This conductor takes 172 A from a contactor to a hand isolator in a battery cabinet's switch box, where the string reaches 936 V. Take the middle of the box's lower front edge as datum, with distances to the left, rearward and up. The contactor's terminal faces up at 74, 220 and 62.5 mm; a barrier 3 mm thick stands behind it, centred at 240 mm. The isolator's terminal faces forward at 71.5, 56 and 122.5 mm, in a pocket 27 mm high that is open to the left and ends 58.5 mm from the middle. Both take M8 screws. The isolator's case reaches 80.5 mm to the left, and a barrier between its poles reaches 98.5 mm, with its top at 106 mm. The box's lid is at 150 mm. We build 500 boxes a year.

The two terminals face different ways and lie 164 mm apart in depth, so the bar must turn twice. I cut one L-shaped blank from 3 mm electrolytic copper and fold a foot at each end, with 3 mm inside radii.

The main web stands on edge 92 mm left of the middle, 10 mm clear of the isolator's case. It rises from the contactor and runs forward between 110 and 135 mm, so it passes 4 mm over the isolator's barrier and 15 mm under the lid. One foot lies on the contactor's terminal, 6 mm ahead of the barrier there; the other turns into the isolator's pocket.

The pocket sets the width: 25 mm leaves 1 mm above and below. That makes 75 mm², or 2.3 A/mm². Both holes are 9 mm for M8, and the bar is tumbled and tinned.

CAD program (build123d, mm):

```python
"""Minus contactor bar. From the contactor's front terminal up, forward on edge, and round the corner to the isolator. It shares the box's origin."""

import math
from build123d import *

CLEAR = {3: 3.4, 4: 4.5, 5: 5.5, 6: 6.6, 8: 9, 10: 11, 12: 13.5, 16: 18, 20: 22}  # ISO 273 clearance holes
BLADE_T = 8
BOX_SOCKET_Z = 58.5
BAR_W, BAR_T, BAR_Z = 25, 3, BOX_SOCKET_Z + BLADE_T / 2
CONTACTOR_X = 74
CONTACTOR_Y = 240
CONTACTOR_POLES = 40
ISOLATOR_Z = 105
EDGEWAYS_X = 92
POLES = {"Minus": -1, "Plus": 1}  # the side of each one's fuse and contactor; it crosses to the other side in the isolator
BREAKER = (105, 161, 86)
BREAKER_POLES = 35
BREAKER_PAD = (71.5, 30)
CUT = Mode.SUBTRACT
ORIGIN = [(0, 0, 0)]
WAYS = {"+X": ((1, 0, 0), (0, 1, 0)), "-X": ((-1, 0, 0), (0, -1, 0)), "+Y": ((0, 1, 0), (-1, 0, 0)),
        "-Y": ((0, -1, 0), (1, 0, 0)), "+Z": ((0, 0, 1), (1, 0, 0)), "-Z": ((0, 0, -1), (1, 0, 0))}


def at(x=0, y=0, z=0, way="+Z", spin=0):
    """A place whose z points along way; on an upright face its y points up."""
    return Location(Plane((x, y, z), x_dir=WAYS[way][1], z_dir=WAYS[way][0])) * Rot(0, 0, spin)


def span(size, middle=0):
    return middle - size / 2, middle + size / 2


def boss(d, length, spots=ORIGIN, way="+Z", mode=Mode.ADD):
    with Locations(*[at(*spot, way) for spot in spots]):
        Cylinder(d / 2, length, align=(Align.CENTER, Align.CENTER, Align.MIN), mode=mode)


def drill(d, depth, spots=ORIGIN, way="+Z"):
    boss(d, depth, spots, way, CUT)


def prism(sketch, axis, ends, mode=Mode.ADD):
    """Extrudes a section along X (drawn in y, z), Y (in x, z) or Z (in x, y)."""
    plane = {"X": Plane.YZ.offset(ends[0]), "Y": Plane.XZ.offset(-ends[1]), "Z": Plane.XY.offset(ends[0])}[axis]
    extrude(plane * sketch, amount=ends[1] - ends[0], dir=plane.z_dir, mode=mode)


def fold(path, t, axis, ends, r=None):
    """Sheet whose middle follows path, bent at the inside radius r, or at one thickness."""
    r = r or t
    points = [Vector(*p) for p in path]
    normals = [Vector(a.Y - b.Y, b.X - a.X).normalized() for a, b in zip(points, points[1:])]
    pairs = list(zip(normals[:1] + normals, normals + normals[-1:]))
    mitres = [(a + b) * (t / 2 / (1 + a.dot(b))) for a, b in pairs]
    with BuildSketch() as section:
        Polygon(*[p - m for p, m in zip(points, mitres)], *[p + m for p, m in zip(points, mitres)][::-1], align=None)
        for p, m, (a, b) in list(zip(points, mitres, pairs))[1:-1]:
            inward = m * math.copysign(1, a.cross(b).Z)
            fillet(section.vertices().sort_by_distance(p + inward)[0], r)
            fillet(section.vertices().sort_by_distance(p - inward)[0], r + t)
    prism(section.sketch, axis, ends)


PAD_X, PAD_Y = BREAKER_PAD[0], BREAKER[2] - BREAKER_PAD[1]  # the isolator lies on its side, with its face against the box's front
PAD_Z = {pole: ISOLATOR_Z - s * BREAKER_POLES / 2 for pole, s in POLES.items()}
pole = "Minus"

s, z, m, y = POLES[pole], PAD_Z[pole], BAR_T / 2, CONTACTOR_Y - CONTACTOR_POLES / 2
with BuildPart() as bar:
    fold([(s * (PAD_X - BAR_W / 2), PAD_Y - m), (s * EDGEWAYS_X, PAD_Y - m), (s * EDGEWAYS_X, y)], BAR_T, "Z", span(BAR_W, z))
    fold([(s * (CONTACTOR_X - BAR_W / 2), BAR_Z + m), (s * EDGEWAYS_X, BAR_Z + m), (s * EDGEWAYS_X, z + BAR_W / 2)], BAR_T, "Y", span(BAR_W, y))
    drill(CLEAR[8], BAR_T, [(s * PAD_X, PAD_Y, z)], "-Y")
    drill(CLEAR[8], BAR_T, [(s * CONTACTOR_X, y, BAR_Z)])

result = bar.part
```
